Our gamma detector slides into an aluminium tube from the rear, and a cap closes it. The thin tube cannot take the cap's screws, so I need a piece on its end that can. Use the tube's axis as datum, y forward, x to the side.

- Tube: 65 mm outside, 62 mm inside, rear end at y = -117.
- The detector, 54 mm across, and its 62 mm foam cushions must pass through for service.
- Cap: 74 mm across, seats at y = -120. Two ears carry M4 x 10 thumb screws at x = ±44 and are 3 mm thick.
- A hanger on the tube begins at y = -67; stay behind it.

In a hard landing the 0.65 kg detector pushes on the cap with 13 N. The screws are undone by hand, often, outdoors. One per aircraft, 10,000 a year.

The part is a ring with two ears, bonded to the tube and threaded many times over its life. It is moulded in PA6-GF30, with 5 mm holes in the ears for brass M4 inserts, since plastic threads would wear out.

The ring runs from y = -120 to -92 and overlaps the tube by 25 mm. At the rear a 3 mm shoulder stops the tube and leaves a 62.2 mm opening, so the cushions pass. The bore leaves 0.12 mm for glue at its tight end and opens forward by 0.6°. The bond covers π x 65 x 25 = 5,100 mm², far more than 13 N needs; the length is there to keep the ring square.

The ears span 105 mm and run nearly the full depth of the ring, which stiffens them against a hard twist of the screws. They are hollowed from the front to about 2 mm walls, with a 9 mm boss round each insert. Everything draws along the axis, so no slides are needed.

The model, in build123d:

```python
"""Detector collar."""

import math
from build123d import *

SIDES = (1, -1)
CUT = Mode.SUBTRACT
DRAFT, DIE_DRAFT, FINE_DRAFT = (math.tan(math.radians(a)) for a in (1, 1.5, 0.6))
TAPER_GLUE = 0.12


def both(*spots):
    """Each spot and its mirror image across the middle."""
    return [(s * p[0], *p[1:]) for p in spots for s in SIDES]


def oblong(u0, u1, v0, v1):
    return [(u0, v0), (u1, v0), (u1, v1), (u0, v1)]


POD_D = 65
POD_WALL = 1.5
POD_Y = (-117, 46)
POD_CAP_D = 74
EAR_X = 44
EAR_Y = -120


def across(axis, level):
    return {"x": Plane.YZ.offset(level), "y": Plane.XZ.offset(-level), "z": Plane.XY.offset(level)}[axis]


def outline(points, inset=0.0, r=0.0):
    """A sketch outline moved in by inset, with corners of radius r or of a point's third number."""
    corners = [Vector(p[0], p[1]) for p in points]
    hand = math.copysign(1, sum(a.cross(b).Z for a, b in zip(corners, corners[1:] + corners[:1])))
    arcs = []
    for k, (p, corner) in enumerate(zip(points, corners)):
        u, v = (corner - corners[k - 1]).normalized(), (corners[(k + 1) % len(corners)] - corner).normalized()
        turn = hand * math.atan2(u.cross(v).Z, u.dot(v))
        corner = corner + Vector(0, 0, hand).cross(u + v) * (inset / (1 + u.dot(v)))
        radius = p[2] if len(p) > 2 else r
        radius = radius and max(radius - math.copysign(1, turn) * inset, 0.5)
        run = radius * abs(math.tan(turn / 2))
        arcs.append((corner - u * run, corner + (v - u).normalized() * (radius / math.cos(turn / 2) - radius), corner + v * run) if radius else (corner,))
    edges = []
    for arc, following in zip(arcs, arcs[1:] + arcs[:1]):
        edges += [Edge.make_three_point_arc(*arc)] if len(arc) > 1 else []
        edges.append(Edge.make_line(arc[-1], following[0]))
    return Wire(edges)


def lofted(sections, r=0.0, axis="z", mode=Mode.ADD):
    """A ruled loft through sections (level, outline, inset)."""
    add(Solid.make_loft([across(axis, level) * outline(points, inset, r) for level, points, inset in sections], ruled=True), mode=mode)


def stepped(points, levels, r=0.0, axis="z", mode=Mode.ADD):
    """One outline through levels (level, inset): draft and chamfers."""
    lofted([(level, points, inset) for level, inset in levels], r, axis, mode)


def pad(points, start, end, draft=0.0, r=0.0, axis="z", mode=Mode.ADD):
    """An extrusion that narrows by its draft from start to end."""
    stepped(points, [(start, 0), (end, draft * abs(end - start))], r, axis, mode)


def revolved(profile):
    return Solid.revolve(Plane.XZ * Face(outline(profile)), 360, Axis.Z)


def turned(profile, spots=((0, 0),), axis="z", mode=Mode.ADD):
    """A revolved profile (radius, level) at each spot."""
    lay = {"x": Rot(Y=90), "y": Rot(X=-90), "z": Rot()}[axis]
    solid = revolved(profile)
    add([Pos(across(axis, 0).from_local_coords(tuple(spot))) * lay * solid for spot in spots], mode=mode)


def pegs(spots, d, start, end, draft=0.0, axis="z", mode=Mode.ADD):
    """Bosses or holes, d across at start, that narrow by their draft."""
    turned([(0, start), (d / 2, start), (d / 2 - draft * abs(end - start), end), (0, end)], spots, axis, mode)


def disc(d, start, end, draft=0.0, axis="z", mode=Mode.ADD):
    pegs([(0, 0)], d, start, end, draft, axis, mode)


r, y0, y1 = POD_D / 2 + TAPER_GLUE, EAR_Y, EAR_Y + 28
with BuildPart() as collar:
    disc(POD_CAP_D - 2, y0, y1, DRAFT, "y")
    pad(oblong(-EAR_X - 8.6, EAR_X + 8.6, -8.6, 8.6), y0, y1 - 2, DRAFT, 2.5, "y")
    for s in SIDES:
        pad(oblong(s * 37, s * (EAR_X + 6.6), -6.6, 6.6), y1, y0 + 3, DRAFT, 1, "y", CUT)
    pegs(both((EAR_X, 0)), 9.2, y0 + 1, y0 + 8, DRAFT, "y")
    pegs(both((EAR_X, 0)), 5, y0, y0 + 8, axis="y", mode=CUT)
    turned([(0, y0), (r - POD_WALL, y0), (r - POD_WALL, POD_Y[0]), (r, POD_Y[0]), (r + FINE_DRAFT * (y1 - POD_Y[0]), y1), (0, y1)], axis="y", mode=CUT)

result = collar.part
```
